Cover for the traverse motor, which stands right in front of the cab where hands and clothes could reach it. 200 a year, indoors; it takes knocks but no working load, and comes off for service.

Datum: the motor's upright axis, y forward, z from the top of the bracket that it stands on, in mm.

- Motor: flange 120 square, body 115 diameter, top at z 310.
- Bracket: 220 wide, 38 thick, with M6 threads in both side edges at y −144 and 45, z −19.
- Two gussets beside the motor reach x ±75 and z 220.
- Front: the auxiliary mast's face at y 81 is 150 wide and closes the space only between x ±75.
- Rear: a flat end plate, its inner face at y −178, will be welded to the cowl.

The mast closes the middle of the front and a plate the rear, so the cowl itself can be one sheet bent round like a tunnel, with a small plate in each front corner. DC01, 1.9 mm thick, is laser-cut and bent four times at 20 mm inside radius. The bends give the thin sheet its stiffness against knocks.

Inside, it is 221 mm wide, 1 mm more than the bracket. At 220 mm it would have no play, and the paint on the four faces alone takes about 0.3 mm, so it would bind. The end plate must match the cowl's outside width of 224.8 mm; that is asked of its designer. The cowl slips over the bracket's edges and is held there by four screws through 6.6 mm holes, at mid-height of the bracket. It reaches down to the bracket's underside and hides its edges.

The sides stand upright to 212 mm above the bracket, then lean in to a top 156 mm wide. The top's underside is at z 320, 10 over the motor. The cowl is 257 mm long and stops 2 mm short of the mast, so it lifts off without rubbing the paint.

The sheet alone wouldn't keep hands out: on each side of the mast it leaves the front open, 35.5 mm wide up to where the sides lean in. So a 1.9 mm plate is welded into each front corner, flush with the front edge, from x 80 out to the side and from 6 mm above the bracket upward. The gaps that remain beside the mast and over the bracket are 6 mm at most.

The model, in FreeCAD:

```python
"""Motor cowl.

Its origin lies on the motor's axis in x, at the end plate's inner face in y (the brief's y -178.1) and at the bracket's underside in z (the brief's z -38.1).
"""

import FreeCAD as App
import Part
from FreeCAD import Vector

T2 = 1.9
T38 = 38.1
CLEAR = {3: 3.4, 4: 4.5, 6: 6.6, 8: 9, 10: 11, 12: 13.5, 16: 17.5, 20: 22}  # ISO 273 medium
FRONT = Vector(0, 1, 0)
RIGHT = Vector(1, 0, 0)
PINION_TEETH = 18
CAB_FRONT = 3000
FRAME_Z = (175, 845)
TRACK = (140, 55, 16)
RACK_Y = CAB_FRONT + 170
RACK_MODULE = 6  # of the rack that the motor's pinion runs on; it sets the motor's place
SHAFT_R = RACK_MODULE * PINION_TEETH / 2
SHAFT_Y = RACK_Y + SHAFT_R
TRACK_REACH = 50
BRACKET_HALF = 110
UPPER_Z = FRAME_Z[1] - TRACK[1] + TRACK[2] + TRACK_REACH
COWL_Y, COWL_TOP, COWL_SCREW_Y = CAB_FRONT + 44, 1216, (CAB_FRONT + 80, SHAFT_Y + 45)
AUX_RAIL = (140, 55, 16)
AUX_Y = CAB_FRONT + 375
AUX_BACK = AUX_Y - AUX_RAIL[0] / 2


def symmetric(*corners):
    """The right half of an outline, from the bottom up, closed by its mirror image."""
    return [*corners, *((-x, z) for x, z in reversed(corners))]


def prism(corners, y, length):
    """A polygon in x and height, extruded to the front from y."""
    points = [Vector(x, y, z) for x, z in corners]
    return Part.Face(Part.makePolygon(points + points[:1])).extrude(FRONT * length)


def inset(line, t):
    """The corners of a line moved to its left by t."""
    points = [Vector(x, 0, z) for x, z in line]
    lefts = [Vector(a.z - b.z, 0, b.x - a.x).normalize() for a, b in zip(points, points[1:])]
    corners = []
    for p, a, b in zip(points, [lefts[0], *lefts], [*lefts, lefts[-1]]):
        q = p + (a + b) * (t / (1 + a.dot(b)))
        corners.append((q.x, q.z))
    return corners


def folded(line, t, r, length):
    """A bent sheet that lies to the left of the line, with inside radius r."""
    solids = []
    for corners, radius in ((line, r + t), (inset(line, t), r)):
        solid = prism(corners, 0, length)
        bends = [e for e in solid.Edges if abs(e.CenterOfMass.y - length / 2) < 0.01 and e.CenterOfMass.z > 1]
        solids.append(solid.makeFillet(radius, bends))
    return solids[0].cut(solids[1])


COWL_HALF = BRACKET_HALF + 0.5 + T2  # 0.5 of play on each side of the bracket, for the paint
COWL_LINE = symmetric((COWL_HALF, 0), (COWL_HALF, 250), (78, COWL_TOP - UPPER_Z))
COWL_LENGTH = AUX_BACK - COWL_Y - T2 - 2
CORNER_PLATE = [(80, T38 + 6), (COWL_HALF - 1, T38 + 6), (COWL_HALF - 1, 250), (80, COWL_TOP - UPPER_Z - 11)]  # its outer edge is drawn into the sheet, to join it

cowl = folded(COWL_LINE, T2, 20, COWL_LENGTH)

# these plates keep hands out beside the mast
plates = [prism([(s * x, z) for x, z in CORNER_PLATE], COWL_LENGTH - T2, T2) for s in (-1, 1)]
cowl = cowl.multiFuse(plates).removeSplitter()

for y in COWL_SCREW_Y:
    cowl = cowl.cut(Part.makeCylinder(CLEAR[6] / 2, 400, Vector(-200, y - COWL_Y - T2, T38 / 2), RIGHT))

result = cowl
Part.show(result)
```
